Lower half of the gearbox that turns a floor robot's right side brush. It holds the brush shaft's lower bearing and two gear pins, and keeps grease in and hair out.

Datum: the shaft's axis, at the top of the chassis boss on which the case rests.
- Chassis hole: 12.4 mm. A 4 mm chassis post, level with the boss, also carries the case under the motor, 19.2 inward and 7.6 forward.
- Bronze bush: 9 outside, 5 long, from -3.3 to 1.7.
- Gear on the shaft: 20.8 across, from 1.9 up. A gate stub may stand out under it at radius 6.5.
- 2 mm pins, 14 long from 0 up, whose upper ends stand in a slot and a hole in the cover: at 10.0 inward, 8.4 rearward, and at 21.2 inward, 4.3 rearward. Their gears, 18.8 across, start at 1.9 and 4.7.
- Cover: at 12.6, screwed to the chassis beside the case. Its lobes have radii of 12.6 at the shaft, 11.6 at the pins, and 15.4 at the motor, 19.2 inward, 7.6 forward.

Peak torque is 0.15 N m. Build rate: 60,000 a year.

The cover is already screwed to the chassis, so the case needs no screws: it is clamped between the two. That leaves a plain open tub, easily moulded in ABS.

Its outline repeats the cover's four lobes, with a wall and floor of 1.6 mm. The gears keep about 0.5 mm from the wall.

Under the shaft a 12.2 mm boss drops into the chassis hole and locates the case. As the boss is round, the gear pins keep the case from turning: their upper ends stand in the cover. The bronze bush presses into the boss, in a bore of 8.92 mm. The gear pins press into 1.98 mm holes. Posts round them carry the two gears at their different heights, 0.15 mm below each.

The shaft's gear runs only 0.3 mm above the floor. A ring groove 0.4 mm deep, at radius 6.5 mm, gives its gate stub room to pass.

CAD program (CadQuery, mm):

```python
"""Right brush case, drawn as the left one and mirrored at the end. The shaft's axis is z, and the brief's datum lies at z = 45; in the result, inward is +x and forward is -y."""

from math import cos, radians, sin, tan
import cadquery as cq

THIN = 1.6
DRAFT = 0.6
SMALL_COVE = 0.8
FINE = 0.5
PINION = 12
GEAR = 36
BRUSH_GEAR = 40
STEP = FINE * (PINION + GEAR) / 2
DISH_Z = 41.5
BRUSH_CASE_Z = 45
BRUSH_COVER_Z = 57.6
BRUSH_TRAIN = (140, 200, 280)  # directions from shaft to gear to gear to motor
BRUSH_PLANES = (52.4, 55.2)
BRUSH_GATE_R, GATE_GROOVE = 6.5, (3.2, 0.4)  # the brush gear's gate runs over a groove in the case's floor


def toward(start, length, angle):
    return start[0] + length * cos(radians(angle)), start[1] + length * sin(radians(angle))


def peg(at, z0, z1, d, angle=DRAFT):
    """A round post or hole of diameter d at z0, which narrows toward z1."""
    height = abs(z1 - z0)
    end = d / 2 - height * tan(radians(angle))
    return cq.Workplane(obj=cq.Solid.makeCone(d / 2, end, height, cq.Vector(*at, z0), cq.Vector(0, 0, z1 - z0)))


def face_groove(r, z, width, depth):
    """A ring groove in a face that looks up; its floor is half as wide as its mouth."""
    return (
        cq.Workplane("XZ")
        .polyline([(r - width / 2, z), (r - width / 4, z - depth), (r + width / 4, z - depth), (r + width / 2, z)])
        .close()
        .revolve(360, (0, 0, 0), (0, 1, 0))
    )


BRUSH_GEARS = [toward((0, 0), FINE * (PINION + BRUSH_GEAR) / 2, BRUSH_TRAIN[0])]
BRUSH_GEARS.append(toward(BRUSH_GEARS[0], STEP, BRUSH_TRAIN[1]))
BRUSH_MOTOR = toward(BRUSH_GEARS[1], STEP, BRUSH_TRAIN[2])
BRUSH_LOBES = [((0, 0), 12.6), (BRUSH_GEARS[0], 11.6), (BRUSH_GEARS[1], 11.6), (BRUSH_MOTOR, 15.4)]

floor = BRUSH_CASE_Z + THIN

case = peg((0, 0), BRUSH_CASE_Z + 1, DISH_Z + 0.2, 12.2)
for at, r in BRUSH_LOBES:
    case = case.union(peg(at, BRUSH_COVER_Z, BRUSH_CASE_Z, 2 * r))

for at, r in BRUSH_LOBES:
    room = peg(at, BRUSH_COVER_Z, floor, 2 * (r - THIN)).faces("<Z").edges().fillet(SMALL_COVE)
    case = case.cut(room)

for at, z in zip(BRUSH_GEARS, BRUSH_PLANES):
    case = case.union(peg(at, z - 5.65, floor - 1, 4.2, -DRAFT))

case = (
    case.cut(cq.Workplane(origin=(0, 0, 40)).circle(8.92 / 2).extrude(10))
    .cut(cq.Workplane(origin=(0, 0, 40)).pushPoints(BRUSH_GEARS).circle(1.98 / 2).extrude(15))
    .cut(face_groove(BRUSH_GATE_R, floor, *GATE_GROOVE))
)

result = case.mirror("YZ")
```
